Four steel spokes, 40 mm wide and 90° apart, meet at the middle of a turning ring. A disc is wanted that ties their flat faces together on the side that isn't welded. It must be possible to turn it at least 20° either way on the spokes before it is locked. Each spoke has one M12 thread, 130 mm from the axis; its screw pulls with up to 60 kN through a hard washer 35 mm across and 5 mm thick. The bars of the smallest cage run about 205 mm from the axis, and the disc has to stay inside them. One goes into each machine, 60 a year.

Turning on four fixed screws calls for four arc slots on 130 radius. They are 14 wide for M12 and allow 25° each way. That still leaves about 75 mm of solid plate between neighbouring slots, so the disc stays one stiff piece.

It is 335 across. The slots' outer edges are at 137, so 30 mm of rim closes them, and the washers stay wholly on the plate. The bars keep over 35 mm of room outside it.

A 35 washer over a 14 slot bears on about 485 mm²: 60,000 / 485 = 124 MPa, which S235 takes without denting. The disc is 10 mm plate, and every feature goes straight through, so one laser cut makes it complete, with no machining afterwards.

The model, in OpenSCAD:

```openscad
// Slotted hub disc.

$fn = 96;

HUB_D = 335;
HUB_T = 10;
HUB_BORE = 25;
HUB_HOLE_D = 22;
HUB_HOLE_R = 140;
HUB_SLOT_W = 14;
HUB_SLOT_R = 130;
HUB_SLOT_ANGLE = 25;
holes = false;
slots = true;

function polar(r, a) = r * [cos(a), sin(a)];

// Slot of width w along an arc of radius r, from -angle to angle, with round ends
module slot_arc(r, angle, w) {
    arc_steps = 50;
    cap_steps = 48;
    polygon(concat(
        [for (i = [0 : arc_steps])
            polar(r + w / 2, -angle + 2 * angle * i / arc_steps)],
        [for (i = [1 : cap_steps - 1])
            polar(r, angle) + polar(w / 2, angle + 180 * i / cap_steps)],
        [for (i = [0 : arc_steps])
            polar(r - w / 2, angle - 2 * angle * i / arc_steps)],
        [for (i = [1 : cap_steps - 1])
            polar(r, -angle) + polar(w / 2, -angle + 180 + 180 * i / cap_steps)]
    ));
}

linear_extrude(height = HUB_T)
    difference() {
        circle(d = HUB_D, $fn = 360);
        if (holes) {
            circle(d = HUB_BORE);
            for (a = [45 : 90 : 315])
                rotate(a) translate([HUB_HOLE_R, 0]) circle(d = HUB_HOLE_D);
        }
        if (slots)
            for (a = [0 : 90 : 270])
                rotate(a) slot_arc(HUB_SLOT_R, HUB_SLOT_ANGLE, HUB_SLOT_W);
    }
```
